One wall of a fan duct that must stand on a finned plate by itself when the plate's cover is off. Datum: centre of the plate's top face, x toward the fans, z up; mm.

- Floor's upper face z 1.5, from x 194.5; roof's underside z 146.8, from x 227.5; both 1.5 thick.
- The roof's edge sets the wall's outer face: y 231.5 to x 255.5, then y 260, then 12.5 more every 42.5, to 335. Both have notches 15.5 long at x 276.75, 404.25 and 531.75.
- Fan plate at x 551.5; floor and roof flanges there 10 high.
- Fins reach y 227.2, x 192; cover wall from y 233.5, notched 2 high at x 95–152.
- Plate: edge y 256, end x 212.5, M4 threads at x 110 and 140, y 246.
- Duct and fans: 4.3 kg, centred 250 beyond the plate's end, on two walls.
- 1,000 a year, plus 1,000 mirrored.

The overhang is 4.3 x 9.81 x 0.25 = 10.5 N m. To hold it, the wall runs on past the neck as an arm between fins and cover, ending at x 100 in a foot with two screws. The foot's lever to the plate's end is about 87 mm, so each foot holds about 60 N. The arm is 20 high at its tip and slopes up to full height at the neck.

It is 1.5 mm 5052, laser cut and folded. The foot is bent first, then the steps from neck to mouth. The same blank folded the other way gives the mirrored wall, so one cutting program serves both.

Three tabs on each long edge, 15 long, drop into the notches and hold the wall for welding. At the mouth a tongue 127.3 high passes between the two flanges and reaches the fan plate. The foot's holes are 5.5, to take up bend and weld tolerance.

The model, in CadQuery:

```python
"""Duct side. The side toward +y; its foot stands on z = 0."""

import math

import cadquery as cq

base_l = 425
outlet_x = -base_l / 2
margin_y = 246  # line of the holes in the base's margins
sheet_t, bend_r = 1.5, 1.5
bend_out = bend_r + sheet_t
seam_gap = 0.5
paint_gap = 0.2  # the coats of powder between the duct's roof and the cover fill it
m4_wide = 5.5  # takes up the tolerance of bends and welds
cover_l, cover_w, cover_h = 467.5, 470, 150
cover_in = cover_w / 2 - sheet_t
foot_y = 254
foot_r = 3
relief_w, relief_h = 2, 5.5
step_count, tread, riser, shoulder = 7, 42.5, 12.5, 25
shoulder_x = outlet_x + cover_l + seam_gap
mouth_x = shoulder_x + step_count * tread - sheet_t
mouth_y = cover_w / 2 + shoulder + (step_count - 1) * riser
duct_h = cover_h - sheet_t - paint_gap
side_h = duct_h - 2 * sheet_t
neck_x, neck_y = shoulder_x - 28, cover_in - bend_r - seam_gap  # the neck lies inside the cover
arm_x, arm_h, arm_foot_l, arm_screw_pitch = 100, 20, 50, 30
arm_foot_x = arm_x + arm_foot_l / 2
tab_steps = (0, 3, 6)
tab_l = 15
flange_h = 10
tongue_h = duct_h - 2 * (flange_h + seam_gap)

tab_places = [(shoulder_x + (i + 0.5) * tread, cover_w / 2 + shoulder + i * riser) for i in tab_steps]


def stair(start_x, start_y, end_x):
    """Corners of the duct's outer face on the +y side, from the neck to the mouth."""
    points = [(start_x, start_y)]
    for i in range(step_count):
        x = shoulder_x + i * tread
        points += [(x, points[-1][1]), (x, cover_w / 2 + shoulder + i * riser)]
    return points + [(end_x, mouth_y)]


def upright_at(points):
    """Test for the upright edges that stand on the given points."""
    return lambda e: any(math.hypot(e.Center().x - x, e.Center().y - y) < 0.01 for x, y in points)


# The stepped side, from the tip of its arm to the flanges of floor and roof
outer = stair(arm_x, neck_y, mouth_x - sheet_t)
inner = [(x + sheet_t, y - sheet_t) for x, y in outer]
inner[0] = (arm_x, neck_y - sheet_t)
inner[-1] = (mouth_x - sheet_t, mouth_y - sheet_t)

side = (
    cq.Workplane("XY", origin=(0, 0, sheet_t))
    .polyline(outer + inner[::-1])
    .close()
    .extrude(side_h)
    .edges("|Z")
    .filter(upright_at(outer[1:-1:2] + inner[2:-1:2]))
    .fillet(bend_r)
    .edges("|Z")
    .filter(upright_at(outer[2:-1:2] + inner[1:-1:2]))
    .fillet(bend_out)
    .edges("|Y and >X")
    .fillet(bend_r)
)

# A foot bent outward from the arm
foot = (
    cq.Workplane("YZ", origin=(arm_x, 0, 0))
    .moveTo(neck_y, relief_h)
    .lineTo(neck_y, bend_out)
    .tangentArcPoint((neck_y + bend_r, sheet_t), relative=False)
    .lineTo(foot_y, sheet_t)
    .lineTo(foot_y, 0)
    .lineTo(neck_y + bend_r, 0)
    .tangentArcPoint((neck_y - sheet_t, bend_out), relative=False)
    .lineTo(neck_y - sheet_t, relief_h)
    .close()
    .extrude(arm_foot_l)
    .edges("|Z and >Y")
    .fillet(foot_r)
)
foot_holes = (
    cq.Workplane("XY")
    .center(arm_foot_x, margin_y)
    .rarray(arm_screw_pitch, 1, 2, 1)
    .circle(m4_wide / 2)
    .extrude(sheet_t)
)
foot_room = cq.Workplane("XY", origin=(arm_foot_x, neck_y, 0)).box(
    arm_foot_l, 2 * bend_out, bend_out, centered=(True, True, False)
)
side = side.cut(foot_room).union(foot.cut(foot_holes))

# Cuts in the side's arm: its sloping back, and the relief beside its foot
top = duct_h - sheet_t
arm_back = (
    cq.Workplane("XZ")
    .polyline([(arm_x, arm_h), (neck_x, top), (arm_x, top)])
    .close()
    .extrude(-foot_y)
)
relief = (
    cq.Workplane("XZ")
    .center(arm_x + arm_foot_l + relief_w / 2, 0)
    .slot2D(2 * relief_h, relief_w, 90)
    .extrude(-foot_y)
)
side = side.cut(arm_back).cut(relief)

tabs = (
    cq.Workplane("XY")
    .pushPoints([(x, y - sheet_t / 2) for x, y in tab_places])
    .box(tab_l, sheet_t, duct_h, centered=(True, True, False))
)
# A tongue between the two flanges reaches the fan plate
tongue = cq.Workplane("XY", origin=(mouth_x - sheet_t / 2, mouth_y - sheet_t / 2, duct_h / 2)).box(
    sheet_t, sheet_t, tongue_h
)

result = side.union(tabs).union(tongue)
```
